A 7 kg battery pack sits in a robot's base, and a steel strap passes over its top. The pads go between the two, so that the pack neither rattles nor hops when the robot crosses a lift sill.

Datum: the centre of the pack's top. The pack is 160 mm wide and 200 mm long, with 3 mm rounded edges. The strap runs lengthwise, is 56 mm wide, and lies 6 mm above the pack. One pad sits near each end, centred 75 mm from the datum, and is glued to the strap before the pack comes up from below. Packs may differ by a millimetre or two in height. Dry, indoors, mildly warm. Two a robot, so 2,000 a year.

The gap is fixed but the pack's height is not, so the pad has to be soft and start thicker than the gap. Foam 9 mm thick in a 6 mm gap is squeezed by 3 mm, a third of its thickness. A pack 2 mm low is still held by new pads, with 1 mm of squeeze, and one 2 mm high still leaves the foam 4 mm. Foam takes a set under years of squeeze, though. Pads that stay 1 mm thinner are 8 mm thick, and would leave a low pack loose in its 8 mm gap, so a replacement pack gets new pads.

The pad is 50 mm wide, which leaves 3 mm of strap bare on each side, so small errors in gluing do not show as overhang. It is 40 mm long. Centred at 75 mm it ends at 95 mm, just inside the pack's rounded edge, which begins at 97 mm. The corners have a 4 mm radius, so they are less likely to peel.

A steel-rule die cuts the outline from sheet in one stroke, and the thickness is that of the sheet.

The model, in FreeCAD:

```python
"""Battery pad. Foam, which the strap squeezes by a third.

Drawn unsqueezed. The origin is the centre of the pad's underside, which rests on the pack 75 mm from the datum; Y runs along the pack, and Z points up.
"""

import FreeCAD as App
import Part
from FreeCAD import Vector

STRAP_W = 56
PAD_L = 40
PAD_T = 9

half_w = STRAP_W / 2 - 3
pad = Part.makeBox(2 * half_w, PAD_L, PAD_T, Vector(-half_w, -PAD_L / 2, 0))
upright_edges = [e for e in pad.Edges if e.BoundBox.ZLength > PAD_T / 2]
pad = pad.makeFillet(4, upright_edges)

result = pad
Part.show(result)
```
